Two thrust bearings sit in a bore of 26 mm, and this part keeps them there; it is also the carriage's end stop. Measure x from the housing's face, positive towards the carriage, and y and z from the screw axis. The outer ring's face lies at x -2 and is bare from 21.5 to 26 mm diameter; the inner ring turns. A collar of 15 mm diameter turns inside the part up to x 5. The housing has M3 threads at y ±9, z ±15. Two rubber buffers, 8 mm across, land at y ±17, z -10 on a face at x 5 and press with up to 537 N each. The screw can pull the bearings outwards with 1,075 N. The place is dry and lightly greased. Yearly need: 3,000.

The clamping force must end in the outer ring and nowhere else. A spigot of 25.9 mm reaches in to the ring, and the flange stands 0.4 mm off the housing, so the screws never pull it down onto the face. A recess 21 mm wide and 1 mm deep keeps the part off the balls and their cage. The 17 mm hole clears the collar by 1 mm all round.

The flange is 44 x 38 mm, which covers both buffers and the screw heads. It is 4.6 mm thick. A buffer presses 6.8 mm outside the spigot's edge. With 20 mm of width taking part, that gives 537 x 6.8 / 70 = 52 MPa, low for C45. It is milled from flat bar in two set-ups and nickel plated against rust.

CAD program (build123d, mm):

```python
"""Bearing retainer. x = 0 is the face of the housing, here called the bracket; the screw axis lies at y = 0, z = 32. The spigot clamps the outer rings."""

from build123d import *

AXIS_Z = 32
CLEARANCE = {2.5: 2.9, 3: 3.4, 4: 4.5, 5: 5.5, 6: 6.6}
LEAD_IN, DRILL_POINT = 0.4, 0.18
JOURNAL_D = 10
THRUST_BEARING = (JOURNAL_D, 26, 8)
THRUST_X = -18
THRUST_END = THRUST_X + 2 * THRUST_BEARING[2]
RETAINER_W, RETAINER_H, RETAINER_T, RETAINER_R, SHAFT_HOLE_D = 44, 38, 5, 5, 17
RETAINER_SPIGOT = (21, 25.9)
RETAINER_GAP = 0.4  # the flange stands off the bracket, so that the screws' whole force goes into the outer rings
RETAINER_HOLES = [(y, AXIS_Z + z) for y in (-9, 9) for z in (-15, 15)]


def facing(x, way, spots):
    """Places at (y, z) on the face at x, which looks along way (1 or -1)."""
    return [Plane((x, y, z), x_dir=(0, 1, 0), z_dir=(way, 0, 0)).location for y, z in spots]


def turned(outline):
    """A solid of revolution about z from (radius, z) corners."""
    return Solid.revolve(Face(Wire.make_polygon([(r, 0, z) for r, z in outline])), 360, Axis.Z)


def rim(d, mouth):
    return [(d / 2 + mouth, 0), (d / 2, -mouth)] if mouth else [(d / 2, 0)]


def hole(d, depth, mouth=0.0, point=False):
    """The room of a hole that goes down from z = 0, with a chamfered mouth and a drill's point if asked."""
    return turned([(0, 0), *rim(d, mouth), (d / 2, -depth), (0, -depth - (DRILL_POINT * d if point else 0))])


with BuildPart() as retainer:
    with BuildSketch(Plane.YZ.offset(RETAINER_GAP)):
        with Locations((0, AXIS_Z)):
            RectangleRounded(RETAINER_W, RETAINER_H, RETAINER_R)
    extrude(amount=RETAINER_T - RETAINER_GAP)
    with BuildSketch(Plane.YZ.offset(THRUST_END)):
        with Locations((0, AXIS_Z)):
            Circle(RETAINER_SPIGOT[1] / 2)
    extrude(amount=RETAINER_GAP - THRUST_END)
    chamfer(retainer.faces().sort_by(Axis.X)[0].edges(), LEAD_IN)
    with Locations(facing(THRUST_END, -1, [(0, AXIS_Z)])):
        add(hole(RETAINER_SPIGOT[0], -THRUST_END / 2), mode=Mode.SUBTRACT)
        Hole(SHAFT_HOLE_D / 2)
    with Locations(facing(RETAINER_T, 1, RETAINER_HOLES)):
        Hole(CLEARANCE[3] / 2)

result = retainer.part
```
